Carry a drone's computer and telemetry radio over its flight controller. Datum: centre of the frame's top face, x left, y rearward, z up, in mm.

- Computer, 85 x 56: holes 2.7 at (39, ±24.5) and (-19, ±24.5); parts hang 1.6 below it.
- Frame threads M2.5, on separate arms: (-46.7, ±31.1), (46.7, 31.1). A further M2.5 screw can come from below at (39.5, -12).
- Radio, 26 x 56 x 10.7, 23 g, centred at (42.5, -12).
- Keep clear: controller 50 x 81.5, z 13 to 29; its buzzer to z 34.2; its mount, z 0 to 14.2, 44 x 70 with ears of radius 7.5 out to (±25.5, ±41); leads about 6 above the frame, which cross x = 28 at y = -30.5, 0 and 12; a screw head 5 x 2.1 high at (30.4, -19.8).

Loads: 35 N sideways at the computer, 45 N down at (39, -24.5), and racking when one arm lands hard. Dry. Ten a year.

Deck, legs and radio shelf in one piece, ten times a year, suit sintered PA12, with the deck along the layers.

The deck is 2.5 mm thick with its top at 38.4 mm, which leaves 1.7 mm over the buzzer. Three L-shaped legs end in lugs with 3.1 mm holes, loose enough for threads on separate arms. The radio takes the fourth corner, so a thin pier at x = 28 stands there, between controller and radio. It carries the shelf at 20.5 mm and a boss for the screw from below, and a small arch clears the screw head.

The 45 N act 9.8 mm outside the pier. Two ribs, 2 mm wide and 5 mm deep with the deck, see 440 / 16.7 = 26 MPa against PA12's 48. Legs meet the deck in 8 mm radii, where racking bends it. Bosses 3 mm high lift the computer clear and take brass inserts.

The part in CadQuery (millimetres):

```python
"""Computer bridge."""

import math
import cadquery as cq

DRAFT, LEAD_IN = 1, 0.3
ARM_TOP = 68  # this, ROOT_Z, UPPER_TOP and DECK_TOP are heights above the ground; the part itself is drawn from the frame's top face
ROOT_Z = ARM_TOP - 1  # seat of the upper plate
RIB = 2
OUTER_SCREW, INNER_SCREW = (55, 11), (35.5, 7.5)  # along and across the arm
INSERT_HOLE = 3.5
INSERT_DEPTH = 6.5
M2_5_COARSE = 3.1
PLATE_T = 1.6
UPPER_TOP = ROOT_Z + PLATE_T
DECK_TOP, BRIDGE_WALL = 107, 2.5
DECK_HALF, BRIDGE_BASE_HALF, BRIDGE_CORNER = (42.8, 28.5), (43.5, 38.5), 3
END_GAP_HALF, SIDE_GAP_HALF = (34.5, 26), (28, 25)  # at the foot and under the deck
HAUNCH = 8  # where a leg meets the deck
DECK_WINDOW = (36, 16)
LUG_D, LUG_T = 7, 2.5
PIER_X, PIER_T, PIER_Y, PIER_ARCH = 28, (1.8, 2.5), (-28, -9), (7, 3)  # thickness at foot and deck; an arch spans a frame screw's head
PIER_SCREW, PIER_BOSS_D = (39.5, -12), 7  # driven from below
SHELF_H, SHELF_X, SHELF_Y, SHELF_LIP = 20.5, (27.5, 54), (-39, 14), 3
DECK_RIB_Y, DECK_RIB_T, DECK_RIB_H = (-21, -27), 2, 2.5  # from the pier out over the radio
DECK_BOSS_D, DECK_BOSS_H = (7, 6), 3  # at foot and top; each takes an insert, and bears on the bare ring round one of the computer's holes
PI_L = 85
PI_W = 56
PI_HOLES = [(x, y) for x in (39, -19) for y in (24.5, -24.5)]  # 58 x 49


def turned(point, angle):
    """A point turned about the upright axis."""
    c, s = math.cos(math.radians(angle)), math.sin(math.radians(angle))
    return (point[0] * c - point[1] * s, point[0] * s + point[1] * c, *point[2:])


def slope(angle):
    return math.tan(math.radians(angle))


SCREW_NEAR, SCREW_FAR = turned(OUTER_SCREW, 45)
BRIDGE_SCREWS = [(-SCREW_FAR, -SCREW_NEAR), (-SCREW_FAR, SCREW_NEAR), (SCREW_FAR, SCREW_NEAR)]

BRIDGE_H = DECK_TOP - UPPER_TOP


def bridge_roof(inset=0):
    """The hipped block from which the bridge is hollowed; z = 0 is the upper plate."""
    blocks = []
    for plane, low, high in zip(("XZ", "YZ"), BRIDGE_BASE_HALF, DECK_HALF):
        top = high + (low - high) * inset / BRIDGE_H - inset
        blocks.append(
            cq.Workplane(plane)
            .polyline([(inset - low, 0), (low - inset, 0), (top, BRIDGE_H - inset), (-top, BRIDGE_H - inset)])
            .close()
            .extrude(PI_W, both=True)
        )
    return blocks[0].intersect(blocks[1]).edges("not #Z").fillet(BRIDGE_CORNER - inset)


def bridge_room():
    """All that is open under the deck."""
    under = BRIDGE_H - BRIDGE_WALL
    # the radio's corner, where the pier is the fourth leg
    room = cq.Workplane(origin=(0, -PI_L, 0)).box(PI_L, PI_L, under, centered=False)
    for plane, haunches, (low, high) in (("XZ", "|Y and >Z", END_GAP_HALF), ("YZ", "|X and >Z", SIDE_GAP_HALF)):
        gap = (
            cq.Workplane(plane)
            .polyline([(-low, 0), (low, 0), (high, under), (-high, under)])
            .close()
            .extrude(PI_W, both=True)
            .edges(haunches)
            .fillet(HAUNCH)
        )
        room = room.union(gap)
    return room.union(bridge_roof(BRIDGE_WALL))


def deck_window():
    return (
        cq.Workplane(origin=(0, 0, BRIDGE_H - BRIDGE_WALL))
        .rect(*DECK_WINDOW)
        .extrude(BRIDGE_WALL)
        .edges("|Z")
        .fillet(2 * BRIDGE_CORNER)
    )


def bridge_lugs():
    lugs = cq.Workplane()
    for x, y in BRIDGE_SCREWS:
        wall = (math.copysign(BRIDGE_BASE_HALF[0], x), y + math.copysign(BRIDGE_WALL, y))
        dx, dy = x - wall[0], y - wall[1]
        lugs = lugs.moveTo((wall[0] + x) / 2, (wall[1] + y) / 2).slot2D(
            math.hypot(dx, dy) + LUG_D, LUG_D, math.degrees(math.atan2(dy, dx))
        )
    return lugs.pushPoints(BRIDGE_SCREWS).circle(M2_5_COARSE / 2).extrude(LUG_T).cut(bridge_roof())


def bridge_hood():
    """The roof with the computer's bosses."""
    boss = cq.Solid.makeCone(DECK_BOSS_D[0] / 2, DECK_BOSS_D[1] / 2, DECK_BOSS_H)
    bosses = cq.Workplane(origin=(0, 0, BRIDGE_H)).pushPoints(PI_HOLES).eachpoint(lambda loc: boss.moved(loc))
    return bridge_roof().union(bosses)


def shelf_block():
    """The shelf and all that lies under it."""
    grow = slope(DRAFT) * SHELF_H
    plan = (
        cq.Sketch()
        .rect(SHELF_X[1] - SHELF_X[0] + 2 * grow, SHELF_Y[1] - SHELF_Y[0] + 2 * grow)
        .vertices()
        .fillet(BRIDGE_CORNER)
    )
    return (
        cq.Workplane(origin=(sum(SHELF_X) / 2, sum(SHELF_Y) / 2, 0))
        .placeSketch(plan)
        .extrude(SHELF_H, taper=DRAFT)
    )


def bridge_pier():
    """A wall from the deck to the upper plate, with the shelf, its ribs and the boss for its screw."""
    under, below, lean = BRIDGE_H - BRIDGE_WALL, SHELF_H - BRIDGE_WALL, slope(DRAFT) * SHELF_H
    (front, rear), (span, rise), head_y = PIER_Y, PIER_ARCH, -min(turned(INNER_SCREW, 45))
    arch_top = span / 2 - rise * slope(5)
    outline = (
        cq.Workplane("YZ")
        .polyline([
            (front, 0),
            (head_y - span / 2, 0), (head_y - arch_top, rise), (head_y + arch_top, rise), (head_y + span / 2, 0),
            (rear, 0), (SHELF_Y[1] - 2 * BRIDGE_CORNER, below), (SHELF_Y[1], below), (SHELF_Y[1] + lean, under),
            (SHELF_Y[0], under), (SHELF_Y[0], below), (front - lean, below),
        ])
        .close()
        .extrude(PI_W)
    )
    wall = (
        cq.Workplane("XZ")
        .polyline([
            (PIER_X - PIER_T[0] / 2, 0), (PIER_X + PIER_T[0] / 2, 0),
            (PIER_X + PIER_T[1] / 2, under), (PIER_X - PIER_T[1] / 2, under),
        ])
        .close()
        .extrude(PI_W, both=True)
        .intersect(outline)
        .intersect(bridge_hood().union(shelf_block()))
    )

    rib_l = DECK_HALF[0] - BRIDGE_WALL - PIER_X
    ribs = (
        cq.Workplane(origin=(0, 0, under))
        .pushPoints([(PIER_X + rib_l / 2, y) for y in DECK_RIB_Y])
        .rect(rib_l, DECK_RIB_T)
        .extrude(-DECK_RIB_H, taper=DRAFT)
    )
    lip = (
        cq.Workplane(origin=(SHELF_X[1] - LEAD_IN - RIB / 2, sum(SHELF_Y) / 2, below))
        .rect(RIB, SHELF_Y[1] - SHELF_Y[0] - 2 * BRIDGE_CORNER)
        .extrude(-SHELF_LIP, taper=DRAFT)
    )

    gusset_side = (
        cq.Workplane("XZ")
        .polyline([
            (PIER_X, 0), (PIER_SCREW[0], 0), (SHELF_X[1] - 1, below - SHELF_LIP),
            (SHELF_X[1] - 1, below), (PIER_X, below),
        ])
        .close()
        .extrude(PI_W, both=True)
    )
    gusset = (
        cq.Workplane("YZ", origin=(0, PIER_SCREW[1], 0))
        .polyline([(lean - RIB / 2, 0), (RIB / 2 - lean, 0), (RIB / 2, below), (-RIB / 2, below)])
        .close()
        .extrude(PI_W)
        .intersect(gusset_side)
    )

    boss = cq.Solid.makeCone(PIER_BOSS_D / 2, PIER_BOSS_D / 2 + lean / 2, below, cq.Vector(*PIER_SCREW, 0))
    from_below = cq.Workplane(cq.Plane((*PIER_SCREW, 0), (1, 0, 0), (0, 0, -1)))
    return (
        shelf_block()
        .cut(cq.Workplane().box(2 * PI_L, 2 * PI_L, below, centered=(True, True, False)))
        .union(wall)
        .union(gusset)
        .union(ribs)
        .union(lip)
        .union(cq.Workplane(obj=boss))
        .copyWorkplane(from_below)
        .cskHole(INSERT_HOLE, INSERT_HOLE + 2 * LEAD_IN, 90, depth=INSERT_DEPTH)
    )


bridge = (
    bridge_hood()
    .cut(bridge_room())
    .union(bridge_pier())
    .cut(deck_window())
    .copyWorkplane(cq.Workplane(origin=(0, 0, BRIDGE_H + DECK_BOSS_H)))
    .pushPoints(PI_HOLES)
    .cskHole(INSERT_HOLE, INSERT_HOLE + 2 * LEAD_IN, 90, depth=DECK_BOSS_H + BRIDGE_WALL)
    .union(bridge_lugs())
)

result = bridge
```
